- Holds the electrics of a terminal box, so that they are mounted at the bench and go in as one unit. They are wired in the box.
- Datum: box floor; x from its centre line, y from the front mouth.
- Floor 85 wide, rear wall at y 132.5. The mouth is 76 wide.
- Screws come up through the floor, M4, at x ±27, y 52 and 120. No spanner reaches their ends inside.
- Circuit board: four M3 stand-offs, 8 high, at x ±30, y 11 and 43.
- Terminal strip: two M2.5 screws at x 0, y 88 and 112.
- Earth stud, M4, at x 22, y 72; it must earth the unit.
- A cable gland, 29 across its corners, sits on the floor at x -6, y 63.
- 200 a year; dry inside, some condensation.

The plate has to conduct, resist damp and hold small threads, so it is galvanised steel sheet: bare zinc gives the earth stud good contact, where paint would insulate it.

At 2.5 thick it gives an M2.5 screw five full threads, so the terminal strip needs no nuts. It also takes pressed-in parts: M4 nuts in 5.4 holes for the screws from below, stand-offs in 4.2 holes, and the earth stud in a 4 mm hole. Nothing has to be held from inside the box.

It is 72 wide and passes the 76 mouth with 2 a side. Its length of 122, from y 5 to 127, takes in every fixing point and stays 5.5 off the rear wall. The pressed-in parts set this length: the front stand-offs need 6 to the edge and the rear nuts 6.9, or the edge bulges and they hold less. They have 6 and 7; a plate of 120, from y 6 to 126, would leave them only 5 and 6.

A 31 mm hole goes round the gland with 1 to spare, so the gland seals on the floor itself, and the plate can be lifted out over it.

The model, in build123d:

```python
"""Carrier plate."""

from build123d import *

CLINCH_HOLE = 5.4
STANDOFF_D = 4.2
CARRIER_W, CARRIER_T, CARRIER_FROM, CARRIER_TO, CARRIER_CORNER, DUCT_D = 72, 2.5, 5, 127, 3, 31  # the ends stay 6 from the stand-offs and 7 from the nuts
CARRIER_SCREWS = [(x, y) for x in (-27, 27) for y in (52, 120)]
DUCT, STRIP, EARTH_STUD = (-6, 63), (0, 100), (22, 72)
BOARD_Y = 27
BOARD_W = 68
BOARD_L = 40
BOARD_HOLES = [(u * (BOARD_W / 2 - 4), v * (BOARD_L / 2 - 4)) for u in (-1, 1) for v in (-1, 1)]
STRIP_PITCH = 8
STRIP_SCREWS = [(STRIP[0], STRIP[1] + s * 1.5 * STRIP_PITCH) for s in (-1, 1)]

with BuildPart() as plate:
    with BuildSketch():
        with Locations((0, CARRIER_FROM)):
            RectangleRounded(CARRIER_W, CARRIER_TO - CARRIER_FROM, CARRIER_CORNER, align=(Align.CENTER, Align.MIN))
        board = [(x, y + BOARD_Y) for x, y in BOARD_HOLES]
        for places, d in ((CARRIER_SCREWS, CLINCH_HOLE), (board, STANDOFF_D), ([DUCT], DUCT_D), ([EARTH_STUD], 4), (STRIP_SCREWS, 2.5)):
            with Locations(*places):
                Circle(d / 2, mode=Mode.SUBTRACT)
    extrude(amount=CARRIER_T)

result = plate.part
```
